Rubber skirts close the ends of a sweeper's roller chamber, and something has to press each one evenly to the chamber's steel wall. The skirt is 3 mm thick and 160 mm long. Its two 4.5 mm holes are 124 mm apart, 6 mm below its upper edge, and match M4 threads in the wall.

Measured from the middle of that row of holes: the wall has a slot from 21 mm ahead to 12 mm behind, through which the roller's shaft is fitted, so the skirt has no backing there. When the bristles are worn, the shaft comes down to 7.7 mm above the row. A bulkhead stands 82 mm behind. A caster swings past 16 mm outside the skirt's face.

The skirt flexes all day in grit and must not be cut where it bends. Two per robot, 4,000 a year.

The rubber needs a stiff, straight bar across the slot, so a plain strip of 3.04 mm mild steel does it, laser-cut. It is as long as the skirt, 160 mm, which leaves 2 mm to the bulkhead. The shaft sets the width: with 12 mm the upper edge lies 6 mm over the holes, level with the skirt's, and keeps 1.7 mm to the shaft at its lowest. That still leaves 3.75 mm of steel on each side of the 4.5 mm holes. With a button-head screw the stack stays well inside the caster's 16 mm. The corners have a 2 mm radius, and the strip is tumbled before its powder coat, because the skirt bends over its lower edge and a laser burr would cut it.

The part in CadQuery (millimetres):

```python
"""Side strip."""

import cadquery as cq

SHEET = 3.04
SIDE_STRIP_W = 12
SIDE_SKIRT_HOLES = (-62, 62)
SIDE_SKIRT_L = 160

result = (
    cq.Workplane("XY")
    .box(SIDE_SKIRT_L, SIDE_STRIP_W, SHEET, centered=(True, True, False))
    .edges("|Z")
    .fillet(2)
    .faces(">Z")
    .workplane(origin=(0, 0, SHEET))
    .pushPoints([(x, 0) for x in SIDE_SKIRT_HOLES])
    .hole(4.5)
)
```
